- Turns two toothed rollers together, one near each end of a rolling robot's carriage.
- Datum: mid-length, z = 0.
- Rollers: centred at z ±88, 12.8 long, with D bores of 5.06 mm, 4.06 over the flat.
- 625 bearings (5 mm bore) at z ±77.5 and ±98.5; on the driven shaft two more, at 8.5 and 37.5.
- The driven shaft has a gear hub, bore 5.03, whose set screw presses at z 50.
- Snap-on clips, 3 mm thick, grip a 2.9 mm neck; their inner faces lie at z ±108.5.
- The shaft goes in last, pushed from +z through all these parts.
- Torque: 0.3 N m rated, 1.18 at stall, half to each roller.
- Ends within z ±135.
- 36 a year, one design for all three places.

All parts are threaded on from one end, so the shaft has one diameter: stainless 303 bar, turned and then ground to 4.99 mm, which slides through the bearings. It is 250 mm long.

A flat, 4 mm over, is milled from the leading end to z 95.5. It drives both rollers and seats the hub's screw, while the last bearing at +z sits on full round. The leading end has a 1.5 mm chamfer, whose cone reaches below the flat and so finds the D bores; the other end has 0.5.

At stall the far roller takes 0.59 N m over 138 mm. On a full 5 mm round that is 24 MPa and a twist of 1 degree, somewhat more with the flat, so both ends turn together.

The clip grooves are 3.4 mm wide and 2.9 in diameter. Their floors lie just under the flat, so they stay round. They are outside the rollers and carry no torque.

CAD program (FreeCAD, mm):

```python
"""Roller shaft."""

import FreeCAD as App
import Part
from FreeCAD import Vector

GEAR_RING_Z = 88
CHAMFER = 0.5
BASE_T = 36
PLATE_T = 2
SHAFT_D, SHAFT_L, SHAFT_PLAY = 5, 250, 0.01
SHAFT_LEAD = 1.5
SHAFT_FLAT, SHAFT_FLAT_END, GROOVE_D, GROOVE_PLAY = 4, 95.5, 2.9, 0.2  # the flat ends just beyond the roller at +z, and the grooves' floors lie under it
STAR_T = 3
STAR_GAP = 0.5
STAR_Z = BASE_T / 2 + PLATE_T + STAR_GAP
SIDES = (0, 180)  # near, far


def tube(outer, bore, length):
    sleeve = Part.makeCylinder(outer / 2, length)
    return sleeve.cut(Part.makeCylinder(bore / 2, length))


shaft = Part.makeCylinder((SHAFT_D - SHAFT_PLAY) / 2, SHAFT_L, Vector(0, 0, -SHAFT_L / 2))
shaft = shaft.makeChamfer(CHAMFER, [e for e in shaft.Edges if e.CenterOfMass.z > SHAFT_L / 2 - 0.01])
shaft = shaft.makeChamfer(SHAFT_LEAD, [e for e in shaft.Edges if e.CenterOfMass.z < -SHAFT_L / 2 + 0.01])  # this end leads, and its cone reaches under the flat
shaft = shaft.cut(Part.makeBox(SHAFT_D, SHAFT_D, SHAFT_L, Vector(SHAFT_FLAT - SHAFT_D / 2, -SHAFT_D / 2, SHAFT_FLAT_END - SHAFT_L)))
groove = tube(2 * SHAFT_D, GROOVE_D, STAR_T + 2 * GROOVE_PLAY)  # for the snap-on clips
groove.translate(Vector(0, 0, GEAR_RING_Z + STAR_Z - GROOVE_PLAY))
for side in SIDES:
    shaft = shaft.cut(groove.rotated(Vector(0, 0, 0), Vector(1, 0, 0), side))

result = shaft
Part.show(result)
```
